Design the seat for a 5.4 kg pan-tilt camera on a beach robot's roof. The camera's 140 mm square foot stands on a 2 mm aluminium roof sheet and is screwed through it from above by four M6 screws on a 110 mm square. Underneath, 5 mm below the sheet, runs a 40 mm square steel tube, crosswise. Measured forward from the tube's middle, the camera's centre is at 7 mm and its cable comes down at 47 mm, through a grommet 24 mm across. Bumps can push the camera fore and aft with 160 N at 170 mm above the seat. There is no reaching in with a spanner once the roof is on. Thirty a year, in damp salt air.

The load has to reach the tube without bending the thin roof, so the seat is a steel plate that fills the 5 mm gap and is welded to the tube. S235 welds readily and is coated together with the frame. At 140 mm square it backs the whole foot, and the roof sheet is clamped flat between the two.

The push makes 160 x 0.17 = 27 N m, or 247 N on a pair of screws 110 mm apart. The front pair stands 42 mm beyond the tube's edge, so the plate bends with 10.4 N m there. Over a section of 140 x 5 mm that is 18 MPa.

The screws come from above and nobody can hold a nut, so the four 8 mm holes locate weld nuts on the underside, all clear of the tube. A 40 mm hole lets the cable and its grommet through and stops 7 mm short of the tube. The outline and all holes are one laser cut.

The model, in CadQuery:

```python
"""Camera plate. x points forward, with the tube's middle at x = 400; the underside, z = 0, lies on the tube."""

import cadquery as cq

PLATE = 5
WELD_NUTS = {6: (11, 5, 8), 8: (14, 6.5, 10.5)}  # DIN 929: flats, height, hole
CAMERA_X, CAMERA_FOOT, CAMERA_HOLES, CAMERA_LEAD = 407, 140, 110, 40
CAMERA_SCREWS = [(CAMERA_X + a * CAMERA_HOLES / 2, b * CAMERA_HOLES / 2) for a in (-1, 1) for b in (-1, 1)]

plate = (
    cq.Workplane("XY")
    .moveTo(CAMERA_X, 0)
    .rect(CAMERA_FOOT, CAMERA_FOOT)
    .extrude(PLATE)
    .edges("|Z")
    .fillet(12)
    .faces(">Z")
    .workplane(origin=(0, 0, PLATE))
    .pushPoints(CAMERA_SCREWS)
    .hole(WELD_NUTS[6][2])
    .pushPoints([(CAMERA_X + CAMERA_LEAD, 0)])
    .hole(40)
)

result = plate
```
